This is the roof of a four-rotor camera aircraft's body, and the 850 g battery is strapped on it. Take the point midway between the motors as datum, nose toward -y. The plate rests on ten M3 standoffs at (±35.5, ±28.4), (±16, ±91.5) and (±16, -124.5) mm. The battery needs the six at (±35.5, ±28.4) and (±16, 91.5) flush on top; a soft camera mount covers the other four.

Two 1/4-36 aerial sockets stand at (±34.7, -15.7). Two upright tabs, 2 x 6 mm, come through at (±12.3, -119). Straps 20 mm wide pass down at x ±25. Propellers turn at the plate's own height, so stay outside 92 mm circles round (±114.5, ±91.5). At full thrust the battery presses with 37 N. A control aerial lies lower down beside the body and must not be screened. We need 1,000 a year.

A flat plate with many holes and a curved edge suits routing, and phenolic laminate lets radio through where aluminium or carbon would screen the aerial. I make it 2 mm thick: a countersunk M3 head needs 1.7 mm of cone, which leaves 0.3 mm of straight hole below it.

The outline is an ear of 4.7 mm radius round each standoff, 6.5 mm round each aerial socket, and hollows between. The ears at (±16, ±91.5) come closest to the propeller circles and stay 93.8 mm from the motor axes. Three pairs of 23 x 3 mm slots let the straps move with the battery's balance.

Mirrored windows take out weight along the middle, where the stiff battery bridges most of them. Their corners are 1.1 mm in radius, so a 2 mm cutter can follow them. The tab slots have 0.1 mm of play a side and rounded reliefs at their ends, so that square tabs go in. How far the plate sags under 37 N is to be tested.

The part in CadQuery (millimetres):

```python
"""Top plate."""

import math
import cadquery as cq

MOTOR_Y = 91.5
CORNERS = [(1, -1), (-1, -1), (-1, 1), (1, 1)]  # front left, front right, rear right, rear left
MID_POST, END_POST, NOSE_POST = (35.5, 28.4), (16, MOTOR_Y), (16, -124.5)
MAST_AT = (34.7, -15.7)
TOP_T = 2
M3_CLOSE = 3.2
M3_FREE = 3.4
SINK_D = 6.8  # takes an ISO 10642 M3 head
SMA_HOLE = 6.5
NOOK_R = 1.1
STRAP_X, STRAP_W, STRAP_L, STRAP_PITCH = 25, 3, 23, 38.5
CAGE_W, CAGE_T = 22.6, 2
TAB_L = 6
TAB_PLAY = 0.1
TOP_TAB_Y = -119


def belt(nodes):
    """The closed outline of a belt that runs anticlockwise round circles (x, y, r). r < 0 is a hollow and r = 0 a sharp corner.
    A bare number is a hollow of that radius (a bulge, if negative) that touches both its neighbours."""
    circles = []
    for k, node in enumerate(nodes):
        if not isinstance(node, tuple):
            (ax, ay, ar), (bx, by, br) = nodes[k - 1], nodes[(k + 1) % len(nodes)]
            a, b, span = abs(node + ar), abs(node + br), math.hypot(bx - ax, by - ay)
            way = math.atan2(by - ay, bx - ax) - math.copysign(math.acos((a * a + span * span - b * b) / (2 * a * span)), node)
            node = (ax + a * math.cos(way), ay + a * math.sin(way), -node)
        circles.append(node)

    ways = []
    for (ax, ay, ar), (bx, by, br) in zip(circles, circles[1:] + circles[:1]):
        lean = (br - ar) / math.hypot(bx - ax, by - ay) * (1 + 1e-12)
        ways.append(math.atan2(by - ay, bx - ax) - math.asin(max(-1, min(1, lean))))

    def on(x, y, r, way):
        return (x + r * math.sin(way), y - r * math.cos(way))

    outline = cq.Workplane("XY").moveTo(*on(*circles[0], ways[-1]))
    for k, (x, y, r) in enumerate(circles):
        here = on(x, y, r, ways[k])
        there = on(*circles[(k + 1) % len(circles)], ways[k])
        touching = math.dist(here, there) <= 1e-3
        if r:
            sweep = math.copysign((math.copysign(1, r) * (ways[k] - ways[k - 1])) % math.tau, r)
            outline = outline.threePointArc(on(x, y, r, ways[k - 1] + sweep / 2), there if touching else here)
        if not touching:
            outline = outline.lineTo(*there)
    return outline.close()


def flipped(nodes):
    """The nodes mirrored to the other side, still anticlockwise."""
    return [(-n[0], n[1], n[2]) if isinstance(n, tuple) else n for n in reversed(nodes)]


def both_sides(half, rear=(), front=()):
    """A whole outline from its +x side, given from nose to tail, and what lies across the two ends."""
    return [*half, *rear, *flipped(half), *front]


def window(*corners):
    return [(x, y, NOOK_R) for x, y in corners]


def four(x, y):
    return [(sx * x, sy * y) for sx, sy in CORNERS]


def two(x, y):
    return [(x, y), (-x, y)]


TOP_WINDOWS = [window((9, -89.3), (14.3, -68.7), (5.4, -83)), window((5.3, -65.8), (14.6, -50.5), (5.3, -45)), window((16.8, -42.5), (16.8, -31.3), (8, -36.5)),
               window((5.3, -27.5), (16.4, -19.5), (5.3, -11)), window((16.8, -7), (16.8, 7), (8, 0)), window((5.3, 11), (16.8, 20.3), (16.8, 37), (12.8, 43), (5.3, 37))]
MOUNT_WINDOW = window((0, -99), (3.8, -95.3), (0, -91), (-3.8, -95.3))
TOP_SUNK = four(*MID_POST) + two(*END_POST)
MOUNT_POSTS = two(END_POST[0], -END_POST[1]) + two(*NOSE_POST)


def tab_slots(y):
    """Dog-bone slots for the two camera plates."""
    w, l = CAGE_T + 2 * TAB_PLAY, TAB_L + 2 * TAB_PLAY
    x, reach = (CAGE_W + CAGE_T) / 2, l / 2 - NOOK_R
    ends = cq.Workplane("XY").pushPoints(two(x, y - reach) + two(x, y + reach)).slot2D(w + 2 * NOOK_R, 2 * NOOK_R).extrude(TOP_T)
    return cq.Workplane("XY").pushPoints(two(x, y)).rect(w, 2 * reach).extrude(TOP_T).union(ends)


ear = 4.7
side = [(13, -126.7, 2.5), (*NOSE_POST, ear), 55, (END_POST[0], -END_POST[1], ear), (70, -80, -50), (27.6, -47.3, 3), (MID_POST[0], -MID_POST[1], ear), (*MAST_AT, 6.5), 30,
        (*MID_POST, ear), (27.6, 47.3, 3), (70, 80, -50), (*END_POST, ear)]
plate = belt(both_sides(side, front=[20])).extrude(TOP_T)
for nodes in TOP_WINDOWS:
    plate = plate.cut(belt(nodes).extrude(TOP_T)).cut(belt(flipped(nodes)).extrude(TOP_T))
plate = plate.cut(belt(MOUNT_WINDOW).extrude(TOP_T)).cut(tab_slots(TOP_TAB_Y))
plate = plate.cut(cq.Workplane("XY").rarray(2 * STRAP_X, STRAP_PITCH, 2, 3).slot2D(STRAP_L, STRAP_W, 90).extrude(TOP_T))
plate = plate.cut(belt([(0, 44.5, NOOK_R), (7.3, 52, NOOK_R), (0, 49.3, -NOOK_R), (-7.3, 52, NOOK_R)]).extrude(TOP_T))
# a spare opening: the battery leads rise behind the plate's tail edge
plate = plate.cut(cq.Workplane("XY").pushPoints([(0, 64.2)]).slot2D(18, 9.5).extrude(TOP_T))
# slots for ties
plate = plate.cut(cq.Workplane("XY").pushPoints([(0, 76), (0, 80), (0, 84)]).slot2D(18, 2 * NOOK_R).extrude(TOP_T))

plate = (
    plate
    .faces(">Z").workplane(origin=(0, 0, TOP_T)).pushPoints(TOP_SUNK).cskHole(M3_FREE, SINK_D, 90)
    .faces(">Z").workplane(origin=(0, 0, TOP_T)).pushPoints([*MOUNT_POSTS, (0, 52.3)]).hole(M3_CLOSE)
    .faces(">Z").workplane(origin=(0, 0, TOP_T)).pushPoints(two(*MAST_AT)).hole(SMA_HOLE)
)

result = plate
```
